Datum: screw axis, z = 0 on the door's front face, positive toward the user. Positions are with the screw tight.

- Finger grip of a captive M3 thumbscrew on a small door; turned to 0.3 N m without a tool.
- Screw: knurled collar 10.04 mm across from z = 5.8 to 9.3, to be gripped without slipping. Above it, a slotted head 8.2 mm across reaches z = 11.5 and must stay usable with a screwdriver.
- A ferrule fixed to the door stands inside the knob: body 7.6 mm across, with a rim 9.2 mm across from z = 5.0 to 5.8.
- Knob and screw move 3.5 mm outward together, then must stop on that rim. They also shift 0.4 mm sideways.
- It must not rub on the painted door.
- Room air, wiped with diluted alcohol; 200 a year.

The rim has to be trapped inside the knob, so the knob's mouth can only be closed after fitting. I turn it from 6061-T4, which is soft enough to roll, with a straight skirt, and roll the skirt in under the ferrule's rim.

The 10 mm bore grips the screw's collar and clears the rim by 0.4 mm all round. The rolled lip is 8.4 mm across and 0.8 mm thick. Its upper face is at z = 1.5, 3.5 mm below the rim, which sets the travel. Its lower face stays 0.7 mm off the door.

Outside, the knob is 12.5 mm across, so 0.3 N m takes 24 N at the fingertips. Forty straight grooves, about 0.2 mm deep, give them hold. An 8.5 mm opening in the top leaves the slotted head free.

CAD program (build123d, mm):

```python
"""Knob. Its lip is rolled in under the ferrule's rim."""

from build123d import *

KNOB_D = 12.5
KNOB_H = 11.3
KNOB_BORE = 10
KNOB_RIBS = 40
FERRULE_D = 7.6
FERRULE_H = 5.8
LIP = 0.8
FLOAT = 0.4  # the screw shifts so far either way to find its nut
COLLAR_TOP = 9.3
KNOB_EYE = 8.5
KNOB_EDGE = 0.6
KNURL_Z = 3
KNOB_TRAVEL = 3.5
KNOB_LOW = FERRULE_H - 2 * LIP - KNOB_TRAVEL

low = KNOB_LOW
with BuildPart() as knob:
    with BuildSketch(Plane.XZ):
        out, bore, lip, top = KNOB_D / 2, KNOB_BORE / 2, FERRULE_D / 2 + FLOAT, KNOB_EYE / 2
        Polygon((lip, low), (out - LIP, low), (out, low + LIP), (out, KNOB_H - KNOB_EDGE), (out - KNOB_EDGE, KNOB_H), (top, KNOB_H), (top, COLLAR_TOP),
                (bore, COLLAR_TOP), (bore, low + LIP), (lip, low + LIP), align=None)
    revolve(axis=Axis.Z)
    with BuildSketch(Plane.XY.offset(KNURL_Z)):  # straight knurl
        with PolarLocations(KNOB_D / 2 + 0.2, KNOB_RIBS):
            Rectangle(0.6, 0.6, rotation=45)
    extrude(amount=KNOB_H, mode=Mode.SUBTRACT)

result = knob.part
```
